Insulating carrier for a 12 V motor's brush gear. Origin: motor axis, on the end plate's inner face.
- End plate: 3.1 holes at (-9.5, ±29.5) and (9.5, ±28.5); 10 mm air holes at (-22, ±13); M4 bolts at (±29.5, 0).
- Can bore 72.2; the lead entry fills the space beyond x = 32.7.
- Commutator 24 across, height 2 to 18; hooks reach radius 14.4 above 15.6.
- Two brushes 7 × 9 × 20 along ±y, centred at height 8, wearing 10 mm. A braid leaves each brush's top near the back.
- Two torsion springs, 7.2 inside, 7.5 high, 0.8 wire, round (-15.5, 22) and (15.5, -22). A 9 mm tail needs a stop; the arm sweeps over the brush's back at height 9.1 with 3.6 N.
- Solder tags, 5 × 1 foot, at (21, ±9), live, clear of the plate. Choke rods 4.5 across at (24.8, ±17).
- 15 A, sparks, brush dust.
- 100,000 a year; draft needed.

Sparks and live parts call for a flame-retardant insulator that stays stiff when warm: PBT-GF30 V0, injection moulded.

The brush boxes would normally need slides. Here windows in the floor let the core reach up under the lips, so the mould opens straight. Each box is 7.4 × 9.2 mm inside, and draft leaves the brush 0.18 mm of side play at the lips. A slot in the roof lets the braid travel.

The box ends at radius 22, where a new brush's back has arrived after 10 mm of wear. Behind it stand guides only 6.5 mm high, so the spring's arm passes about 2.2 mm above them.

Posts of 6.4 mm carry the coils, and pegs stop their tails. Sockets hold tags and chokes; recesses below keep the tags off the end plate.

The 26.4 mm bore clears the commutator by 1.2 mm. One side is cut straight at 32.2 mm for the lead entry. The rivet holes are uneven, so the card fits only with its air holes in line.

The model, in CadQuery:

```python
"""Brush card."""

import cadquery as cq

DRAFT, SIDES = 0.5, (1, -1)
BOLT_R = 29.5
BOLT_HOLE = 4.5
VENT_D = 10
REAR_VENTS = [(-22, 13), (-22, -13)]
COMM_D = 24
CARD_D, CARD_T, CARD_CUT, CARD_BORE, CARD_HOLE = 71.2, 2, 32.2, 26.4, 3.3
CARD_RIVETS = [(x, side * y) for x, y in ((-9.5, 29.5), (9.5, 28.5)) for side in (1, -1)]  # they fit only with the vents in line
BRUSH_L = 20
BRUSH_Z = 3.5
BOX_W, BOX_H, BOX_WALL, RAIL, GUIDE_H = 7.4, 9.2, 1.5, 2.6, 6.5  # draft leaves the brush 0.18 of side play under the lips; the spring's arm sweeps over the guides
BOX_FROM, BOX_TO = 13.5, 22  # just past 10 mm of wear the spring's arm comes to rest on the box
POST, POST_D, POST_H, PEG_D, PEG_H = (-15.5, 22), 6.4, 11, 2.4, 4.5
SPRING_WIRE = 0.8
SPRING_R = 4
SPRING_TAIL = 9
TAG_X = 21
TAG_Y = 9
TAG_T = 1
TAG_FOOT = 5
FORK_X = 3.8
SOCKET_H = 5
SOCKET_FLOOR = 1.3
SOCKET_ROOF = 2.8
SOCKET_PLAY = 0.25
CHOKE_Y = 17
CHOKE_ROD = 4.5
BRUSH_BACK = COMM_D / 2 + BRUSH_L
TAGS = [(TAG_X, TAG_Y), (TAG_X, -TAG_Y)]
CHOKES = [(TAG_X + FORK_X, CHOKE_Y), (TAG_X + FORK_X, -CHOKE_Y)]


def brush_windows():
    """The windows in the card through which the mould forms the brush boxes under their lips."""
    width = (BOX_W - RAIL) / 2
    return (
        cq.Workplane("XY")
        .rarray(RAIL + width, BOX_FROM + BOX_TO - 1, 2, 2)
        .rect(width, BOX_TO - BOX_FROM + 2)
        .extrude(BRUSH_Z + BOX_H, taper=DRAFT)
    )


def tag_recesses():
    """The recesses under the card in which the tags are staked, clear of the end plate."""
    return (
        cq.Workplane("XY")
        .pushPoints(TAGS)
        .rect(TAG_FOOT + 1.6, TAG_T + 1)
        .offset2D(0.5)
        .extrude(SOCKET_ROOF, taper=DRAFT)
    )


windows, recesses, top = brush_windows(), tag_recesses(), BRUSH_Z + BOX_H + BOX_WALL
posts = [(side * POST[0], side * POST[1]) for side in SIDES]

card = (
    cq.Workplane("XY")
    .circle(CARD_D / 2)
    .circle(CARD_BORE / 2)
    .extrude(CARD_T)
    .moveTo(CARD_CUT + CARD_D / 2, 0)
    .rect(CARD_D, CARD_D)
    .cutBlind(CARD_T)
)
for d, places in ((VENT_D, REAR_VENTS), (CARD_HOLE, CARD_RIVETS)):
    card = card.pushPoints(places).circle(d / 2).cutBlind(CARD_T)
card = (
    card.pushPoints([(BOLT_R + BOLT_HOLE / 2, 0), (-BOLT_R - BOLT_HOLE / 2, 0)])
    .slot2D(2 * BOLT_HOLE + 0.5, BOLT_HOLE + 0.5)
    .cutBlind(CARD_T)
)

# brush boxes, open at the back
card = card.union(
    cq.Workplane("XY")
    .rarray(1, BOX_FROM + BOX_TO, 1, 2)
    .rect(BOX_W + 2 * BOX_WALL, BOX_TO - BOX_FROM)
    .extrude(top, taper=DRAFT)
)
for pitch, count, width, height in ((BOX_W + BOX_WALL, 2, BOX_WALL, GUIDE_H), (1, 1, RAIL, BRUSH_Z)):  # low guides and rails behind them
    card = card.union(
        cq.Workplane("XY")
        .rarray(pitch, BOX_TO + BRUSH_BACK - 1, count, 2)
        .rect(width, BRUSH_BACK - BOX_TO + 1)
        .extrude(height, taper=DRAFT)
    )
card = card.cut(windows)

# slot for the shunts, down to the rails
card = card.cut(
    cq.Workplane("XY", origin=(0, 0, top))
    .rect(RAIL + 0.5, 2 * BOX_TO + 1)
    .extrude(BRUSH_Z - top, taper=DRAFT)
)

# posts for the springs, pegs for their tails
for (dx, dy), d, height in (((0, 0), POST_D, POST_H), ((SPRING_R + (SPRING_WIRE + PEG_D) / 2, PEG_D / 2 - SPRING_TAIL), PEG_D, PEG_H)):
    card = card.union(
        cq.Workplane("XY", origin=(0, 0, CARD_T))
        .pushPoints([(side * (POST[0] + dx), side * (POST[1] + dy)) for side in SIDES])
        .circle(d / 2)
        .extrude(height - CARD_T, taper=DRAFT)
    )
card = card.cut(
    cq.Workplane("XY", origin=(0, 0, POST_H))
    .pushPoints(posts)
    .circle(POST_D / 2 - BOX_WALL)
    .extrude(-POST_H, taper=DRAFT)
)

# sockets for tags and chokes
card = card.union(
    cq.Workplane("XY", origin=(0, 0, CARD_T))
    .pushPoints(TAGS)
    .rect(TAG_FOOT + 1.6, TAG_T + 1)
    .offset2D(1.7)
    .extrude(SOCKET_H - CARD_T, taper=DRAFT)
)
card = card.union(
    cq.Workplane("XY", origin=(0, 0, CARD_T))
    .pushPoints(CHOKES)
    .circle(CHOKE_ROD / 2 + 1.5)
    .extrude(SOCKET_H - CARD_T, taper=DRAFT)
)
card = card.cut(recesses)
card = card.cut(
    cq.Workplane("XY", origin=(0, 0, SOCKET_FLOOR))
    .pushPoints(TAGS)
    .rect(TAG_FOOT + SOCKET_PLAY, TAG_T + SOCKET_PLAY)
    .extrude(SOCKET_H)
)
card = card.cut(
    cq.Workplane("XY", origin=(0, 0, SOCKET_FLOOR))
    .pushPoints(CHOKES)
    .circle((CHOKE_ROD + SOCKET_PLAY) / 2)
    .extrude(SOCKET_H)
)

result = card
```
